A carriage slides up and down a 50 × 70 mm column, and this is its front wall, 40 a year. Take the lower guide pad's axis as datum; the upper pad is 270 mm above it, both on the centreline, and each is set from outside by an M10 screw. In front, a 15 mm shelf, 114 mm wide, joins from 60 to 75 mm up, two ribs under it, 82 mm apart, reach down to 12 mm below the datum, and two cylinder brackets join from 180 to 280 mm. Side walls join behind, 64 mm apart inside. The lower pad pushes the wall forward with up to 3.2 kN. When lowered, the carriage rests on a fixed edge 20 mm below the datum.

The wall is a flat plate with two threads, so laser-cut S355 suits it. It is 310 mm high: 270 mm between the pads and 20 mm beyond each. The lower edge is then also the stop on which the carriage rests.

Thickness comes from the lower pad. Taking a 40 mm strip, less the M10 hole, across the 64 mm between the side walls, 3,200 × 64 / 4 over 500 mm³ gives about 102 MPa at 10 mm thick. That thickness also gives the setting screw a full 10 mm of thread.

The 114 mm width matches the shelf, so its weld runs the whole way across. The M10 threads are tapped after the carriage is welded, and are masked when it is painted.

The part in CadQuery (millimetres):

```python
"""Slide front. The origin is the middle of its back face, 135 mm above the lower pad's axis; y points up and z forward."""

import cadquery as cq

PLATE_W = 114
SLIDE_H = 310
SLIDE_T = 10
PAD_SCREW = 10
PAD_Z = (20, 290)
PAD_HOLES = [(0, z - SLIDE_H / 2) for z in PAD_Z]  # M10
radius = 6

result = (
    cq.Workplane("XY")
    .box(PLATE_W, SLIDE_H, SLIDE_T, centered=(True, True, False))
    .edges("|Z")
    .fillet(radius)
    .pushPoints(PAD_HOLES)
    .circle(PAD_SCREW / 2)
    .cutThruAll()
)
```
